The C-shaped body of a 0 to 25 mm micrometer holds the fixed anvil opposite the spindle. Datum: spindle axis (y = 0), anvil crown (x = 0), mid-plane (z = 0).

- Anvil: shoulder at x = -3.8, shank 3.95 mm across and 3.5 mm long.
- Spindle sleeve: spigot 11.03 mm, pressed in from x = 45.5 to 28.7.
- Lock screw: M5 x 0.5 along z at x = 37. Its 8.2 mm washer seats at z = 9.6. A 2 mm stud on the lever, at 5.5 mm radius, reaches down to z = 8.5. It must stop 6 degrees left of straight down and be free for 50 degrees further left.
- Two covers: inner faces 8 mm apart, inside x = -16.8 to 45.8 and above y = -46.3. Sockets of 4.8 mm join them at (-2, -34) and (31, -34).
- The anvil end enters a 12 mm tube bore by 10 mm. Work reaches 18 mm below the axis.
- Load: 560 N between the faces in abuse, 12 N in use.
- Oily workshop, warm hands, steel spindle. 4,000 a year.

Stiffness and a steel-like expansion point to iron. Ductile iron, sand cast, gives the C shape with little cutting. It is parted on the mid-plane, with 1.5 degrees of draft and 1.5 mm of stock in the throat and on the boss end, and 1 mm on the lock pad.

The tube sets the arm: 3.7 mm thick at the axis and 8 mm wide. It is weakest 8 mm below, at 4.3 x 8 mm, where 560 N gives 180 to 200 MPa, some 0.6 of yield. Lower down it flares into a bow 21.5 mm deep. The throat is 24 mm deep with 10 mm corners.

The boss is 15.8 mm across, which leaves 2.4 mm round the 11 mm bore. The anvil's 4 mm hole lies on the same axis. Recesses 1.8 mm deep on both faces keep air between iron and covers. A slot in the pad, 2.4 mm wide and 1.5 mm deep, stops the lever's stud at one end and runs 70 degrees, so the lock never reaches the other.

The part in FreeCAD (millimetres):

```python
"""Frame."""

from math import copysign, cos, degrees, radians, sin, sqrt, tan

import FreeCAD as App
import Part
from FreeCAD import Vector

ANVIL_H = 3.8
SHANK_D = 4
LEAD = 0.3
FRAME_T, DRAFT, EDGE_R, STOCK = 8, 1.5, 1, 1.5
ARM_X, ARM_BACK, THROAT, THROAT_R = -ANVIL_H, -7.5, 24, 10
ARM_NECK, ARM_SHOULDER, BOSS_WAIST = (-8.1, -11.2, 11), (-14.9, -16.4, 4), (44.5, -12, 10)  # corners of the outline: x, y, radius
BOSS_D, BOSS_FROM, BOSS_TO, BOSS_BLEND = 15.8, 28.7, 45.5, 2
PANEL_W, PANEL_DEEP = 10, 1.8  # the recess under each cover
SPIGOT_D = 11
SPIGOT_L = BOSS_TO - BOSS_FROM
COVER_LEFT, COVER_RIGHT, COVER_TOP, COVER_LOW, COVER_R = -18, 47, -20.5, -47.5, 22.5
RIM = 1.2
RIM_GAP = 0.8
PEGS = [(-2, -34), (31, -34)]
PEG_HOLE = 5
INSET = RIM + RIM_GAP
LOCK_X, PAD_D, PAD_BLEND, LEVER_REST = 37, 9, 0.6, 2
PAD_AT = 9.6
PAD_STOCK = 1
CLAMP_D = 5
STUD_D = 2
STUD_R = 5.5
STUD_TURN = -98
LOBE_W, LOBE_R, TRACK_W, TRACK_DEEP, TRACK_ARC = 4, 6.5, 2.4, 1.5, 70
TRACK_END = LEVER_REST + STUD_TURN - degrees((TRACK_W - STUD_D) / 2 / STUD_R)


def arc(start, middle, end):
    """An arc through three points."""
    return Part.Arc(start, middle, end).toShape()


def short_arc(centre, start, end):
    """The shorter arc about a centre from start to end."""
    out = (start - centre) + (end - centre)
    return arc(start, centre + out * ((start - centre).Length / out.Length), end)


def turns(corners):
    """Each corner (x, y, radius) with the directions into and out of it and the sine of its turn."""
    found = []
    for before, (x, y, radius), after in zip(corners[-1:] + corners[:-1], corners, corners[1:] + corners[:1]):
        a = Vector(x - before[0], y - before[1], 0).normalize()
        b = Vector(after[0] - x, after[1] - y, 0).normalize()
        found.append((x, y, radius, a, b, a.cross(b).z))
    return found


def rounded(corners, z=0):
    """A closed wire through corners (x, y, radius)."""
    bends = []
    for x, y, radius, a, b, turn in turns(corners):
        point = Vector(x, y, z)
        if radius:
            setback = radius * tan(a.getAngle(b) / 2)
            centre = point + (b - a) * (radius / abs(turn))
            bends.append((point - a * setback, point + b * setback, centre))
        else:
            bends.append((point, point, None))
    edges = []
    for (start, end, centre), following in zip(bends, bends[1:] + bends[:1]):
        if centre is not None:
            edges.append(short_arc(centre, start, end))
        edges.append(Part.makeLine(end, following[0]))
    return Part.Wire(edges)


def drafted(corners, height, angle=DRAFT):
    """A plan raised from the parting at z = 0, with draft on its walls."""
    lean = height * tan(radians(angle))
    upper = []
    for x, y, radius, a, b, turn in turns(corners):
        shift = (b - a) * (lean / turn)
        upper.append((x + shift.x, y + shift.y, radius - copysign(lean, turn) if radius else 0))
    return Part.makeLoft([rounded(corners), rounded(upper, height)], True, True)


def panel_outline(deep):
    """The outline of the panel's recess at a depth below the face of the plate."""
    r = PANEL_W / 2 - deep * tan(radians(30))
    z = FRAME_T / 2 - deep
    (left, y), (right, _) = PEGS
    return Part.Wire([
        Part.makeLine(Vector(left, y - r, z), Vector(right, y - r, z)),
        arc(Vector(right, y - r, z), Vector(right + r, y, z), Vector(right, y + r, z)),
        Part.makeLine(Vector(right, y + r, z), Vector(left, y + r, z)),
        arc(Vector(left, y + r, z), Vector(left - r, y, z), Vector(left, y - r, z)),
    ])


def pad_outline(z):
    """The outline of the lock's pad at height z, about the lock's axis."""
    lean = (z - FRAME_T / 2) * tan(radians(DRAFT))
    pad_r, lobe, blend = PAD_D / 2 - lean, LOBE_W / 2 - lean, PAD_BLEND + 0.1 + lean
    nose_y = LOBE_W / 2 - LOBE_R
    blend_y = -sqrt((pad_r + blend) ** 2 - (lobe + blend) ** 2)
    share = pad_r / (pad_r + blend)
    touch_x, touch_y = (lobe + blend) * share, blend_y * share
    right, left = Vector(touch_x, touch_y, z), Vector(-touch_x, touch_y, z)
    return Part.Wire([
        arc(right, Vector(0, pad_r, z), left),
        short_arc(Vector(-lobe - blend, blend_y, z), left, Vector(-lobe, blend_y, z)),
        Part.makeLine(Vector(-lobe, blend_y, z), Vector(-lobe, nose_y, z)),
        arc(Vector(-lobe, nose_y, z), Vector(0, nose_y - lobe, z), Vector(lobe, nose_y, z)),
        Part.makeLine(Vector(lobe, nose_y, z), Vector(lobe, blend_y, z)),
        short_arc(Vector(lobe + blend, blend_y, z), Vector(lobe, blend_y, z), right),
    ])


def make_casting():
    """The frame as cast, parted at z = 0, with stock in the throat, on the end of the boss and on the lock's pad."""
    left, right, low, top = COVER_LEFT + INSET, COVER_RIGHT - INSET, COVER_LOW + INSET, BOSS_D
    arm, boss, end, floor = ARM_X + STOCK, BOSS_FROM - STOCK, BOSS_TO + STOCK, STOCK - THROAT
    plan = [(ARM_BACK, top, 0), (ARM_BACK, 0, 20), ARM_NECK, ARM_SHOULDER, (left, COVER_TOP, 6),
            (left, low, COVER_R - INSET), (right, low, COVER_R - INSET), (right, COVER_TOP, 20), BOSS_WAIST, (end, -5.5, 4),
            (end, top, 0), (boss, top, 0), (boss, floor, THROAT_R - STOCK), (arm, floor, THROAT_R - STOCK), (arm, top, 0)]
    middle = (ARM_X + BOSS_FROM) / 2
    half, boss_r = FRAME_T / 2, BOSS_D / 2

    # the side view: a round-nosed plate for the arm, a plate blended into a round for the boss
    low_back, high_back = Vector(middle, COVER_LOW, -half), Vector(middle, COVER_LOW, half)
    low_nose, high_nose = Vector(middle, 0, -half), Vector(middle, 0, half)
    arm_side = Part.Face(Part.Wire([
        Part.makeLine(low_back, low_nose),
        arc(low_nose, Vector(middle, half, 0), high_nose),
        Part.makeLine(high_nose, high_back),
        Part.makeLine(high_back, low_back),
    ])).extrude(Vector(-40, 0, 0))

    blend_y = -sqrt((boss_r + BOSS_BLEND) ** 2 - (half + BOSS_BLEND) ** 2)
    share = boss_r / (boss_r + BOSS_BLEND)
    touch_y, touch_z = blend_y * share, (half + BOSS_BLEND) * share
    low_blend, high_blend = Vector(middle, blend_y, -half), Vector(middle, blend_y, half)
    low_touch, high_touch = Vector(middle, touch_y, -touch_z), Vector(middle, touch_y, touch_z)
    boss_side = Part.Face(Part.Wire([
        Part.makeLine(low_back, low_blend),
        short_arc(Vector(middle, blend_y, -half - BOSS_BLEND), low_blend, low_touch),
        arc(low_touch, Vector(middle, boss_r, 0), high_touch),
        short_arc(Vector(middle, blend_y, half + BOSS_BLEND), high_touch, high_blend),
        Part.makeLine(high_blend, high_back),
        Part.makeLine(high_back, low_back),
    ])).extrude(Vector(40, 0, 0))
    casting = arm_side.fuse(boss_side).removeSplitter().common(drafted(plan, BOSS_D))

    # round the edges between the drafted flanks and the faces on top
    flanks, tops = [], []
    for face in casting.Faces:
        u0, u1, v0, v1 = face.ParameterRange
        if abs(face.normalAt((u0 + u1) / 2, (v0 + v1) / 2).z - sin(radians(DRAFT))) < 1e-3:
            flanks.append(face)
        elif face.CenterOfMass.z > 0.1:
            tops.append(face)
    top_edges = [e for f in tops for e in f.Edges]
    rim = [e for f in flanks for e in f.Edges if any(e.isSame(t) for t in top_edges)]
    casting = casting.makeFillet(EDGE_R, rim)

    panel = Part.makeLoft([panel_outline(0), panel_outline(PANEL_DEEP)], True, True)
    casting = casting.cut(panel)
    casting = casting.fuse(casting.mirror(Vector(0, 0, 0), Vector(0, 0, 1))).removeSplitter()

    # the lock's pad: a round with a lobe, blended where they meet
    pad = Part.makeLoft([pad_outline(half), pad_outline(PAD_AT + PAD_STOCK)], True, True)
    casting = casting.fuse(pad.translated(Vector(LOCK_X, 0, 0)))
    pad_r = PAD_D / 2
    foot = App.BoundBox(LOCK_X - pad_r - 1, -LOBE_R - 1, half, LOCK_X + pad_r + 1, pad_r + 1, PAD_AT)
    return casting.makeFillet(PAD_BLEND, [e for e in casting.Edges if foot.isInside(e.BoundBox)])


throat = Part.makeBox(BOSS_FROM - ARM_X, BOSS_D + THROAT, 2 * BOSS_D, Vector(ARM_X, -THROAT, -BOSS_D))
throat = throat.makeFillet(
    THROAT_R, [e for e in throat.Edges if e.BoundBox.ZLength > BOSS_D and e.CenterOfMass.y < 0]
)
boss_end = Vector(BOSS_TO, 0, 0)
inward = Vector(-1, 0, 0)

frame = make_casting().cut(throat)
frame = frame.cut(Part.makeBox(2 * STOCK, 4 * BOSS_D, 2 * BOSS_D, Vector(BOSS_TO, -2 * BOSS_D, -BOSS_D)))
frame = frame.cut(Part.makeCylinder(SPIGOT_D / 2, SPIGOT_L, boss_end, inward))
frame = frame.cut(Part.makeCone(SPIGOT_D / 2 + LEAD, SPIGOT_D / 2, LEAD, boss_end, inward))
frame = frame.cut(Part.makeCylinder(SHANK_D / 2, 2 * BOSS_TO, boss_end, inward))
frame = frame.cut(Part.makeBox(2 * PAD_D, 2 * PAD_D, 2 * PAD_STOCK, Vector(LOCK_X - PAD_D, -PAD_D, PAD_AT)))
frame = frame.cut(Part.makeCylinder(CLAMP_D / 2, PAD_AT, Vector(LOCK_X, 0, 0)))


def on_track(radius, turn):
    """A point about the lock's axis, turned back from the end of the track."""
    angle = radians(TRACK_END - turn)
    return Vector(radius * cos(angle), radius * sin(angle), 0)


inner, outer = STUD_R - TRACK_W / 2, STUD_R + TRACK_W / 2
far_tip = on_track(STUD_R, TRACK_ARC) + on_track(TRACK_W / 2, TRACK_ARC + 90)
near_tip = on_track(STUD_R, 0) + on_track(TRACK_W / 2, -90)
track = Part.Face(Part.Wire([
    arc(on_track(inner, 0), on_track(inner, TRACK_ARC / 2), on_track(inner, TRACK_ARC)),
    arc(on_track(inner, TRACK_ARC), far_tip, on_track(outer, TRACK_ARC)),
    arc(on_track(outer, TRACK_ARC), on_track(outer, TRACK_ARC / 2), on_track(outer, 0)),
    arc(on_track(outer, 0), near_tip, on_track(inner, 0)),
])).extrude(Vector(0, 0, -TRACK_DEEP))
frame = frame.cut(track.translated(Vector(LOCK_X, 0, PAD_AT)))
for x, y in PEGS:
    frame = frame.cut(Part.makeCylinder(PEG_HOLE / 2, 2 * FRAME_T, Vector(x, y, -FRAME_T)))

result = frame
Part.show(result)
```
